Top plate of a carriage that hangs under two girders and carries a lifting arm. Datum: the lifted load's vertical axis; x along the girders, y to the rear.

- **Rail blocks** stand on it at x = -270 and 170, y = -190 and 690. Each is 84 x 48 with four M6 holes, 8 deep, on a 35 square. They must sit in one plane.
- **Welded to it:** an upright drive plate along the front edge at y = -267; two cheeks at x = ±87.5, meeting the deck from y = 85 to 340; a 60 deep rib along each side edge. The ribs meet 50 mm buffers at y = -250 and 750.
- **Travel motor:** 130 square, axis at x = -70, from the front edge to y = 27. It stands through the deck's level.
- **Cables** for the arm drop through around (-85, 470).
- **On top:** a mast foot, four M8 at (-215 ± 48, -40 ± 22); a switch cam, M6 at (100, -115) and (210, -115).

In all 541 kg hangs from the blocks. 30 a year.

Blocks and buffers set the outline. In x the plate runs from -330 to 230, 18 mm past the blocks. In y it runs from -267 to 810, so that the ribs cover the rear buffers.

The motor needs a gap. A bay open to the front, from x = -150 to 70 and back to y = 85, clears the motor's near side by 15 mm and its end by 58. A 330 x 250 window with 40 mm corners lets the cables through.

S235 plate, 15 mm thick, is laser-cut, then drilled and tapped. It is welded to ribs and cheeks, which stiffen it, but welding warps it. So two lanes, 56 mm wide, are ground 0.5 mm deep afterwards to bring all four blocks into one plane. The lanes are then 14.5 mm thick, and an M6 x 22 screw from below enters a block by 7.5 of its 8 mm.

The model, in CadQuery:

```python
"""Carriage deck."""

import cadquery as cq


def row(pitch, count, middle=0):
    return [middle + (k - (count - 1) / 2) * pitch for k in range(count)]


def grid(dx, dy, x=0, y=0):
    return [(u, v) for u in row(dx, 2, x) for v in row(dy, 2, y)]


CLEAR = {4: 4.5, 5: 5.5, 6: 6.6, 8: 9, 10: 11, 12: 13.5, 16: 18}  # ISO 273, medium, but for M16, where it has 17.5
RAIL_25 = dict(w=23, h=22, waist=16.6, pitch=60, screw=6, head=11, sink=9, top=40, gap=5.5, block_w=48, block_l=84, steel_l=58, holes=35, deep=8)
RACK = 24
PINION_L = 50
REDUCER_COLLAR = 15
REDUCER_REACH = REDUCER_COLLAR + PINION_L
POST = 200
GROUND = 0.5  # the lanes lose this in grinding, after welding and straightening
SWITCH_LANE = 35
BRIDGE_Y = -800
GIRDER_APART = 1000
GIRDER_FRONT = BRIDGE_Y - GIRDER_APART / 2 - POST / 2
CAM_HOLES = [-180, -70, 70, 180]
Y_RAIL_APART = 880
Y_RACK_Y = GIRDER_FRONT + 30
HEAD_Y = -1050
PLATE_T = 15
DRIVE_BACK = Y_RACK_Y - RACK / 2 + REDUCER_REACH - HEAD_Y
DECK_LEFT, DECK_RIGHT, DECK_BACK = -330, 230, 810
DECK_BAY, DECK_WINDOW = (-150, 70, 85), (330, 250, -50, 510)  # left, right, back; width, length, middle
DECK_LANES, DECK_LANE_W = row(Y_RAIL_APART, 2, BRIDGE_Y - HEAD_Y), 56  # the faces for the blocks
DECK_BLOCKS = [(x, y) for x in row(440, 2, (DECK_LEFT + DECK_RIGHT) / 2) for y in DECK_LANES]
DECK_BLOCK_HOLES = [p for x, y in DECK_BLOCKS for p in grid(RAIL_25["holes"], RAIL_25["holes"], x, y)]
DECK_CAM = (280, GIRDER_FRONT + POST + SWITCH_LANE - HEAD_Y)
TOW_AT = (-215, -40)
TOW_FOOT_HOLES = grid(96, 44)


def shifted(points, by):
    return [(x + by[0], y + by[1]) for x, y in points]


DECK_M8 = shifted(TOW_FOOT_HOLES, TOW_AT)
DECK_M6 = [(DECK_CAM[0] + u, DECK_CAM[1]) for u in CAM_HOLES[:2]]

left, right, back = DECK_BAY
window = (
    cq.Workplane("XY")
    .center(*DECK_WINDOW[2:])
    .rect(*DECK_WINDOW[:2])
    .extrude(PLATE_T)
    .edges("|Z")
    .fillet(40)
)
lanes = (
    cq.Workplane("XY")
    .workplane(offset=PLATE_T - GROUND)
    .pushPoints([((DECK_LEFT + DECK_RIGHT) / 2, y) for y in DECK_LANES])
    .rect(DECK_RIGHT - DECK_LEFT, DECK_LANE_W)
    .extrude(GROUND)
)
deck = (
    cq.Workplane("XY")
    .polyline([(DECK_LEFT, DRIVE_BACK), (left, DRIVE_BACK), (left, back), (right, back), (right, DRIVE_BACK), (DECK_RIGHT, DRIVE_BACK), (DECK_RIGHT, DECK_BACK), (DECK_LEFT, DECK_BACK)])
    .close()
    .extrude(PLATE_T)
    .edges("|Z")
    .edges(cq.selectors.BoxSelector((left - 1, back - 1, -1), (right + 1, back + 1, PLATE_T + 1)))
    .fillet(10)
    .cut(window)
    .cut(lanes)
)
for places, d in ((DECK_BLOCK_HOLES, CLEAR[6]), (DECK_M8, 8), (DECK_M6, 6)):
    deck = deck.cut(cq.Workplane("XY").pushPoints(places).circle(d / 2).extrude(PLATE_T))

result = deck
```
